On each of a press's two ball-rail blocks, this plate clamps the end of a belt and seats whatever the block carries. Datum is the middle of the block's top face. The block is 27 mm wide, its steel body is 21.7 mm long, and it has four M3 threads, 15 mm apart along the rail and 20 mm across. A GT2 belt, 6 mm wide and 1.4 mm thick with 2 mm pitch, runs along the middle with its smooth side on the block. The carried part has a tongue across the rail, 7 mm wide at the root and 1.5 mm high with 45 degree flanks, from the rear edge to 11 mm in front of the datum. The same four screws pass through all of it. Expect 30 N in the belt and 3.6 N m of twist about the block's normal. 50 a year.

The belt must not slip and the plate must not twist, both under one set of screws. A groove 1.2 mm deep squeezes the 1.4 mm belt by 0.2 mm. Ribs between its teeth take the pull: 14 ribs share 30 N, about 2 N each. Small nibs leave 5.7 mm for the 6 mm belt and keep its end in while the plate is handled.

Against twist, a ledge reaches 3 mm down the block's rear side and squares the plate on it. The holes are drilled to 3.1 mm after printing, so they bear on the screws close to the block's face if friction gives way.

The outer face has the tongue's groove, 1.7 mm deep, so the flanks seat before the crest touches. With 5.5 mm of thickness, 2.6 mm remains between the two grooves.

It is printed solid in ABS, because the screws squeeze it, in 0.1 mm layers for the ribs. The outer face lies on the bed; 45 degree flanks need no support there.

CAD program (build123d, mm):

```python
"""Carriage plate. Its face on the block at z = 0, the rail along x, the rear toward -y."""

from build123d import *

LEAD_IN = 0.6
M3_FITTED = 3.1  # drilled after printing
BLOCK_W = 27
BLOCK_STEEL = 21.7
BLOCK_PITCH = (15, 20)  # along the rail, across it
BELT_W = 6
BELT_PITCH = 2
CARRIAGE_L = 31
CARRIAGE_T = 5.5
CARRIAGE_R = 2
GROOVE_W = BELT_W + 0.6
GROOVE_DEPTH = 1.2  # 0.2 less than the belt, which it squeezes
GROOVE_RIB = (0.8, 0.6)
GROOVE_PINCH = (3, 0.45)  # length, height: nibs on the groove's walls, 0.3 closer than the belt is wide
LEDGE = (2, 3)  # thickness, and how far it reaches down the block's rear side
TONGUE = (7, 1.5)  # width at the root, height; its 45 degree flanks seat without play
TONGUE_FRONT = -11
TONGUE_GAP = 0.2  # over its crest and at its end
ON_BASE = (Align.CENTER, Align.CENTER, Align.MIN)
UNDER = (Align.CENTER, Align.CENTER, Align.MAX)


def clamped_teeth():
    """The belt's teeth along a carriage plate, from its middle."""
    count = int(CARRIAGE_L / BELT_PITCH)
    return [(k - (count - 1) / 2) * BELT_PITCH for k in range(count)]


def tongue_outline(height):
    """The corners of the tongue, or of its groove: out of the face, along the rail."""
    root = TONGUE[0] / 2
    return [(0, -root), (height, height - root), (height, root - height), (0, root)]


teeth = clamped_teeth()
with BuildPart() as plate:
    with BuildSketch():
        RectangleRounded(CARRIAGE_L, BLOCK_W, CARRIAGE_R)
    extrude(amount=CARRIAGE_T)
    # ledge that squares it on the side of an MGN12C block
    with Locations((0, -BLOCK_W / 2, -LEDGE[1])):
        Box(BLOCK_STEEL, LEDGE[0], LEDGE[1] + CARRIAGE_T, align=(Align.CENTER, Align.MAX, Align.MIN))
    chamfer(plate.edges().group_by(Axis.Z)[0].sort_by(Axis.Y)[-1], LEAD_IN)
    # groove with ribs that fall between the teeth of a GT2 belt, and nibs that keep its end in while the plate is handled
    Box(CARRIAGE_L, GROOVE_W, GROOVE_DEPTH, align=ON_BASE, mode=Mode.SUBTRACT)
    with Locations(*[(x + BELT_PITCH / 2, 0, GROOVE_DEPTH) for x in teeth[:-1]]):
        Box(GROOVE_RIB[0], GROOVE_W, GROOVE_RIB[1], align=UNDER)
    with GridLocations(BLOCK_PITCH[0], GROOVE_W - GROOVE_PINCH[1], 2, 2):
        Box(*GROOVE_PINCH, GROOVE_DEPTH, align=ON_BASE)
    # groove for the tongue of the arm bracket or the motor mount
    with BuildSketch(Plane.XZ.offset(TONGUE_FRONT - TONGUE_GAP)):
        Polygon(*[(along, CARRIAGE_T - out) for out, along in tongue_outline(TONGUE[1] + TONGUE_GAP)], align=None)
    extrude(amount=BLOCK_W, dir=(0, -1, 0), mode=Mode.SUBTRACT)
    # MGN12C pattern; the fitted holes bear on the screws right at the block's face, so that these are in shear
    with GridLocations(*BLOCK_PITCH, 2, 2):
        Hole(M3_FITTED / 2)

result = plate.part
```
